The rod carries 3,740 N of push and 3,364 N of pull from an air cylinder's piston to the user's M16x1.5 coupling, which needs 32 mm from the rod's tip to a shoulder (datum). Behind the datum it runs in a 20.06 mm bush and a lip seal whose wiper starts at 9 mm when retracted; the piston, 24 mm thick with a 13 mm bore and an O-ring in it, has its front face at 235.5 mm, and an M12x1.25 nut behind clamps it with 18.8 kN. A loose plastic sleeve in front of the piston has a 20.2 mm bore and an inner lip, 18.4 mm in bore and 2.3 mm thick, which must be caught but not clamped; a 17 mm spanner holds the rod meanwhile, and 20,000 are needed a year.

A long round part with a thread at each end is turned from bar. Stainless 420, bought quenched and tempered, takes the clamp load; the running face is ground to 19.96 mm for bush and seal.

Two flats, 17 mm across and 6.5 mm long, start at the shoulder. They end 2.5 mm before the wiper, so in service the seal never runs over them. At assembly it must pass them: the 1.5 mm lead-in eases only the round sides, and the flats end in square steps, 1.48 mm high, that can cut the lips. A greased fitting sleeve with a tapered tip therefore covers the thread, and two tongues on it fill the flats, while the seal goes on. It is 19.9 mm outside, no thicker than the rod, because the 20.06 mm bush must pass over it first.

At the piston the rod steps to 18 mm for 2.5 mm. The sleeve's 2.3 mm lip lies there with 0.2 mm of play, while the piston bears on steel. The seat behind is 12.96 mm and stops 1 mm inside the piston, so the nut meets the piston and not the rod.

The weakest section is the 10.2 mm relief before the tail thread: 18,800 / 81.7 = 230 MPa from the clamp. The front relief, 13.7 mm, sees 25 MPa at full push.

The model, in CadQuery:

```python
"""Piston rod."""

import cadquery as cq

STROKE = 150
BODY_L = 121 + STROKE  # over the cap faces
ROD_OUT = 37  # front face to the rod's shoulder, retracted
CAP_L = 40
SPIGOT_L = 6.5
SPIGOT_END = CAP_L + SPIGOT_L
BARREL_L = BODY_L - 2 * CAP_L
BUFFER = 2  # a cushion seal stands this far proud of its cap
PISTON_L = BARREL_L - STROKE - 2 * (SPIGOT_L + BUFFER)
PISTON_HOLE_D = 13
STEP_D, STEP_L = 18, 2.5  # on rod and piston nut: holds the sleeve's inner lip
ROD_D = 19.96  # 20 f8; X20Cr13, bought quenched and tempered
ROD_THREAD_D = 16
ROD_THREAD_L = 32
ROD_RELIEF_D, ROD_RELIEF_L = 13.7, 3
FLATS_AF, FLATS_L = 17, 6.5
ROD_LEAD_L, ROD_LEAD = 1.5, 0.6
PISTON_X = BODY_L - SPIGOT_END - BUFFER - PISTON_L / 2  # retracted
ROD_L = ROD_OUT + PISTON_X - PISTON_L / 2  # from the shoulder to the piston
PISTON_SEAT_D = PISTON_HOLE_D - 0.04
TAIL_D = 12
TAIL_L = 19
TAIL_RELIEF_D = 10.2
TAIL_RELIEF_L = 3

TAIL_FROM = ROD_L + PISTON_L - 1  # the seat ends inside the piston, so that the nut bears on the piston alone
TAIL_END = ROD_L + PISTON_L + TAIL_L
ROD_FRONT_OUTLINE = [(ROD_THREAD_D / 2 - 1.2, -ROD_THREAD_L), (ROD_THREAD_D / 2, 1.2 - ROD_THREAD_L), (ROD_THREAD_D / 2, -ROD_RELIEF_L - 1.2),
                     (ROD_RELIEF_D / 2, -ROD_RELIEF_L), (ROD_RELIEF_D / 2, 0), (ROD_D / 2 - ROD_LEAD, 0), (ROD_D / 2, ROD_LEAD_L)]
ROD_REAR_OUTLINE = [(ROD_D / 2, ROD_L - STEP_L), (STEP_D / 2, ROD_L - STEP_L), (STEP_D / 2, ROD_L), (PISTON_SEAT_D / 2, ROD_L),
                    (PISTON_SEAT_D / 2, TAIL_FROM - ROD_LEAD_L), (PISTON_SEAT_D / 2 - ROD_LEAD, TAIL_FROM), (TAIL_RELIEF_D / 2, TAIL_FROM),
                    (TAIL_RELIEF_D / 2, TAIL_FROM + TAIL_RELIEF_L), (TAIL_D / 2, TAIL_FROM + TAIL_RELIEF_L + 1), (TAIL_D / 2, TAIL_END - 1), (TAIL_D / 2 - 1, TAIL_END)]

rod = (
    cq.Workplane("XZ")
    .polyline([(0, -ROD_THREAD_L), *ROD_FRONT_OUTLINE, *ROD_REAR_OUTLINE, (0, TAIL_END)])
    .close()
    .revolve(360, (0, 0), (0, 1))
)
flats = (
    cq.Workplane("XY")
    .rarray(FLATS_AF + ROD_D, 1, 2, 1)
    .rect(ROD_D, ROD_D)
    .extrude(FLATS_L)
)

result = rod.cut(flats)
```
